Design the pin on which a pair of tambourine jingles slides. Seven go into each instrument, 210,000 a year.

It crosses two coaxial ABS bosses. Measured from the entry rim, the first boss runs from 0 to 13.5 mm and the second from 25.5 to 39 mm, with a slot between. For 3 mm next to the slot each bore is 2.28 mm, then slightly wider, and 2.8 to 3 mm over the outer 7 mm. The rims are 7.5 mm across. Nothing may stand out at the far rim, and at most 2 mm above the entry rim.

Two loose steel discs with 3.5 mm holes, up to 1 mm off line at assembly, slide across the slot. In a fall one disc can push sideways with 150 N at mid-slot. A 90 N pull on the entry end must not draw the pin out. Expect sweat and damp.

The side load sets the wire. At mid-slot, 150 N over a 12 mm span gives 450 N·mm, or 377 MPa in a 2.3 mm shank. Annealed 304 stainless would bend, so I specify it hard drawn, with a 600 MPa proof stress. It resists sweat and damp without plating.

The pin is made like a ring-shank nail: headed in one blow, pointed, then rolled. The head is 5.2 mm across and 1.2 mm high, and stays inside the boss's outline. The 35 mm shank ends 4 mm short of the far rim. Its 3 mm point narrows to 0.6 mm, so it finds a disc's hole that is 1 mm off line.

Two sawtooth barbs grip in each boss, their square backs toward the head. Rolling raises them to 2.5 mm. The four bear on about 3.1 mm² of plastic, or 125 N at 40 MPa; a pull test must confirm it. Across the slot the shank is smooth, so the discs slide freely.

The part in CadQuery (millimetres):

```python
"""Pin."""

import cadquery as cq

PIN_D = 2.3
PIN_L = 35  # its point stays inside the far boss
POINT_L, POINT_D = 3, 0.6  # it finds the discs' holes and the far bore
HEAD_D, HEAD_H, HEAD_EDGE = 5.2, 1.2, 0.5
NECK_FILLET = 0.2
BARBS, BARB_PITCH = 2, 2  # sawtooth rings in each boss: the ramp spreads the bore, and it closes behind the square back
BARBS_FROM = (9, 27)  # below the head; the shank is smooth across the slot
BARB_BACKS = [-start - k * BARB_PITCH for start in BARBS_FROM for k in range(BARBS)]
BARB_ROOT_D, BARB_CREST_D = 2.1, 2.5  # rolling raises the crests, which sink into the plastic; they are drawn flush
BARB_GROOVE_L = BARB_PITCH * (PIN_D - BARB_ROOT_D) / (BARB_CREST_D - BARB_ROOT_D)


def headed_pin():
    """The pin before its barbs are rolled. The head bears on z = 0, and the shank points to -z."""
    rise = HEAD_H - HEAD_EDGE
    dome_r = ((HEAD_D / 2) ** 2 + rise**2) / (2 * rise)
    dome_mid = (HEAD_D / 4, HEAD_H - dome_r + (dome_r**2 - (HEAD_D / 4) ** 2) ** 0.5)
    return (
        cq.Workplane("XZ")
        .polyline([(0, HEAD_H), (0, -PIN_L), (POINT_D / 2, -PIN_L), (PIN_D / 2, POINT_L - PIN_L),
                   (PIN_D / 2, 0), (HEAD_D / 2, 0), (HEAD_D / 2, HEAD_EDGE)])
        .threePointArc(dome_mid, (0, HEAD_H))
        .close()
        .revolve(360, (0, 0), (0, 1))
        .edges("%CIRCLE")
        .filter(lambda e: -0.1 < e.Center().z < HEAD_EDGE + 0.1)
        .fillet(NECK_FILLET)
    )


grooves = cq.Workplane("XZ")
for z in BARB_BACKS:
    grooves = grooves.polyline(
        [(BARB_ROOT_D / 2, z), (PIN_D / 2, z), (PIN_D / 2, z + BARB_GROOVE_L)]
    ).close()
grooves = grooves.revolve(360, (0, 0), (0, 1))

result = headed_pin().cut(grooves)
```
